Long expansion cards in a server case sway at their far ends when the case is moved, and this part steadies five of them, taking no weight. From the centre plane (x), rack ears' front face (y) and underside (z), the cards are 1.57 thick, stand at x = -183.9 and every 20.32 to the right, come straight down from above, and end at y = 116. The case floor's top is at z = 1.2 and its left side's inner face at x = -213.8; a mainboard may begin at y = 121. A 120 mm fan centred on x = -132, z = 87 blows through this space from y = 51, and the stream of a second one begins at x = -72. Build quantity is 3,000 a year.

Five guides in one line suggest a single wall across the cards' ends, fixed to floor and side. I punch it from 1.2 mm galvanised steel and fold all four edges forward into a tray 142 high. That stiffens it and gives faces for tapped screw collars. It ends at x = -72, out of the second fan's way.

The guides are raised from the sheet itself: strips 3.5 wide and 50 long, pushed out 9 on 45-degree ramps. Each card runs between two of them in a gap of 2.3, which leaves 0.7 of play. The cards end 4.5 inside the 9 depth, so they can be a little short or long and still be held. The strips stop at y = 120.5, just before the mainboard.

Windows of 8 x 26 between the guides and 18 x 44 below them let the fan's air through.

The model, in CadQuery:

```python
"""Card retainer. The straight slots between its bridges take the ends of full-length cards."""

import math

import cadquery as cq

W = 430
T = 1.2                                   # shell sheet; every inside radius is one thickness
XI = W / 2 - T                            # inner face of a side
PANEL = 453                               # inner face of the recessed slot panel
DATUM_X = -188
SLOT_PITCH = 20.32
CARD_L = 337
CARD_X = [DATUM_X + 4.1 + k * SLOT_PITCH for k in range(15)]
GUIDE_Z, GUIDE_L, GUIDE_W, GUIDE_H, GUIDE_SLOT = 100, 50, 3.5, 9, 2.3
RETAINER_X, RETAINER_Y, RETAINER_H = -72, PANEL - CARD_L - GUIDE_H / 2, 143
SIDES = (1, -1)
COLLAR_H = {3: 1, 4: 1.3}


def collars(body, places, thread):
    """Extruded and tapped holes, from the outer face of the sheet inwards."""
    depth = T + COLLAR_H[thread]
    body = body.union(places.circle((thread + T) / 2).extrude(depth))
    return body.cut(places.circle(thread / 2).extrude(depth))


def rounded(width, height, r):
    return cq.Sketch().rect(width, height).vertices().fillet(r)


y, xs = RETAINER_Y, (-XI + 3.4, RETAINER_X - 3.4)
pads = [x + SLOT_PITCH / 2 for x in CARD_X[:5]] + [CARD_X[0] - SLOT_PITCH / 2]

# Web with the bottom and top flanges
retainer = (
    cq.Workplane("YZ", origin=(xs[0], 0, 0))
    .polyline([
        (y - 18, T), (y, T), (y, RETAINER_H), (y - 22, RETAINER_H),
        (y - 22, RETAINER_H - T), (y - T, RETAINER_H - T), (y - T, 2 * T), (y - 18, 2 * T),
    ])
    .close()
    .extrude(xs[1] - xs[0])
    .edges("|X").edges(">>Y[-2]").fillet(T)
    .edges("|X").edges(">Y").fillet(2 * T)
)

# Web with the side flanges
side_flanges = (
    cq.Workplane("XY", origin=(0, 0, T + 3.4))
    .polyline([
        (RETAINER_X, y - 14), (RETAINER_X, y), (-XI, y), (-XI, y - 22),
        (-XI + T, y - 22), (-XI + T, y - T), (RETAINER_X - T, y - T), (RETAINER_X - T, y - 14),
    ])
    .close()
    .extrude(RETAINER_H - T - 6.8)
    .edges("|Z").edges(">>Y[-2]").fillet(T)
    .edges("|Z").edges(">Y").fillet(2 * T)
)
retainer = retainer.union(side_flanges)

# Screw collars in the side and bottom flanges
side_screws = cq.Workplane("YZ", origin=(-XI, 0, 0)).pushPoints([(y - 13, z) for z in (77, 110)])
bottom_screws = cq.Workplane("XY", origin=(0, 0, T)).pushPoints([(x, y - 10) for x in (-190, -95)])
retainer = collars(retainer, side_screws, 3)
retainer = collars(retainer, bottom_screws, 3)

# Strips that are cut along both sides and raised on ramps of 45 degrees
punch = (
    cq.Workplane("YZ", origin=(-GUIDE_W / 2, 0, 0))
    .polyline([
        (0, -GUIDE_L / 2), (GUIDE_H, -GUIDE_L / 2 + GUIDE_H),
        (GUIDE_H, GUIDE_L / 2 - GUIDE_H), (0, GUIDE_L / 2),
    ])
    .close()
    .extrude(GUIDE_W)
)
bridges = (
    cq.Workplane("XY")
    .pushPoints([(x + s * (SLOT_PITCH - GUIDE_SLOT - GUIDE_W) / 2, y, GUIDE_Z) for x in pads for s in SIDES])
    .eachpoint(lambda at: punch.val().moved(at))
)
retainer = retainer.union(bridges).cut(bridges.translate((0, -T, 0)))

# Windows in the web
web = cq.Workplane("XZ", origin=(0, y, 0))
triangle = cq.Sketch().polygon(
    [(4.5 * math.cos(math.radians(a)), 4.5 * math.sin(math.radians(a))) for a in (30, 150, 270, 30)]
)
for points, window in (
    ([(x, GUIDE_Z) for x in pads], rounded(8, 26, 2)),
    ([(-93 - 24.5 * k, 49) for k in range(5)], rounded(18, 44, 2)),
    ([(x, 132) for x in CARD_X[:6]], triangle),
):
    retainer = retainer.cut(web.pushPoints(points).placeSketch(window).extrude(T))

result = retainer
```
